The hydraulic power pack of a beading machine stands in the right bay of a welded cabinet. Design the floor that it stands on.

- The bay's bottom rails are 30 mm square tube with 4 mm corner radii. They leave an opening of 712 mm along the cabinet by 396 mm front to back.
- The pack's feet stand 4 mm below the top of the rails.
- Four M8 bolts hold the pack, put in from above. From the opening's centre they lie at x = -228 and 220, y = -75 and 95 mm.
- The pack weighs about 50 kg with its oil (estimate). Its two feet each bear on a strip 35 mm wide, and their ends lie 68 to 88 mm from the long rails.
- The underside is about 30 mm above the workshop floor, so no spanner gets under it.
- 60 a year.

A flat S235 plate, 710 x 394 x 3 mm, lies in the opening and is welded to the long rails. A welded frame is easily 1 mm out, and a plate of the full 712 x 396 mm might not drop in. So it has a gap of 1 mm on each side, which the weld bridges at the long rails. Laser cutting gives outline and holes in one step, with no tool to pay for at 60 a year.

Each end of a foot brings 490 / 4 = 123 N, at most 88 mm from a rail, or 10.8 N m. If only the 35 mm of plate under the foot carried that, it would see 206 MPa, still under the yield point of 235. The plate around it shares the load, so it needs no ribs or folds.

The top face lies 4 mm below the top of the rails. There the tube's corner radius ends, so the plate's edge faces a flat wall for its weld.

The four holes are 10.5 mm, not the 9 mm of a clearance hole for M8. They take the collars of weld nuts from below, since nobody can hold a loose nut there.

The part in CadQuery (millimetres):

```python
"""Right floor."""

import cadquery as cq

BASE_L, BASE_W = 1200, 460
FOOT_T = 8
TUBE = 30
TUBE_R = 4
MULLION_X = 443
SHEET = 2
FLOOR_T = 3
FLOOR_GAP = 1  # on each side, so that the plate drops into the welded frame
Y_FRAME = BASE_W / 2 - SHEET
Y_INNER = Y_FRAME - TUBE
Z_SILL = FOOT_T + TUBE
PACK_AT = (810, 10, Z_SILL - TUBE_R)
TANK_L = 400
TANK_BOLTS = [(x * (TANK_L / 2 + 24), y * 85) for x in (-1, 1) for y in (-1, 1)]


def span(bay):
    return bay[1] - bay[0]


RIGHT_FLOOR = (MULLION_X + TUBE / 2, BASE_L - TUBE)

result = (
    cq.Workplane("XY")
    .rect(span(RIGHT_FLOOR) - 2 * FLOOR_GAP, 2 * (Y_INNER - FLOOR_GAP))
    .pushPoints([(PACK_AT[0] + x - sum(RIGHT_FLOOR) / 2, PACK_AT[1] + y) for x, y in TANK_BOLTS])
    .circle(10.5 / 2)
    .extrude(FLOOR_T)
)
```
